A pneumatic piston with 19.5 mm aluminium lands must never touch its 20 mm honed barrel, and this ring keeps it away, sliding at up to 0.8 m/s with light grease. It sits on a 16.96 mm seat in a groove 3 mm wide, measured from the front land; the rear land is fitted afterwards, so the seat is open when the ring goes on. Side force is small because separate guides carry the load, but the ring must stay free in the barrel from 5 to 60 °C; 4,000 are needed a year.

PTFE slides on the honed bore with little friction and can't score it. Because the seat is open at assembly, the ring can be a closed one, bored, turned and parted from tube in one chucking.

The outside is 19.85 mm. With the 17 mm bore on its seat, the ring bears after about 0.1 mm of side play, well before the lands' 0.25 mm. PTFE grows much more than aluminium, and between 20 and 25 °C a change in its crystals adds about 0.4%. A ring turned to 19.85 mm at 20 °C would gain about 0.16 mm by 60 °C and the barrel 0.02 mm, which leaves almost none of the 0.15 mm diametral play. The ring's diameters must therefore be gauged at 25 °C, after the tube and the finished ring have settled there. From 25 to 60 °C the ring gains about 0.09 mm and the barrel 0.02 mm, so 0.08 mm of play remains.

The width of 2.8 mm leaves 0.2 mm in the groove, so the lands never clamp it. One end has 0.3 mm chamfers.

The part in CadQuery (millimetres):

```python
"""Guide ring, with its diameters as at 25 C. z runs from its rear end to the chamfered end, which faces the front land."""

import cadquery as cq

BORE = 20
EDGE_BREAK = 0.3
RING_FIT, RING_W = 0.15, 2.8  # the guide ring stays free in the barrel at 60 C
RING_BORE = 17

ring = (
    cq.Workplane("XY")
    .circle((BORE - RING_FIT) / 2)
    .circle(RING_BORE / 2)
    .extrude(RING_W)
    .faces(">Z")
    .edges()
    .chamfer(EDGE_BREAK)
)

result = ring
```
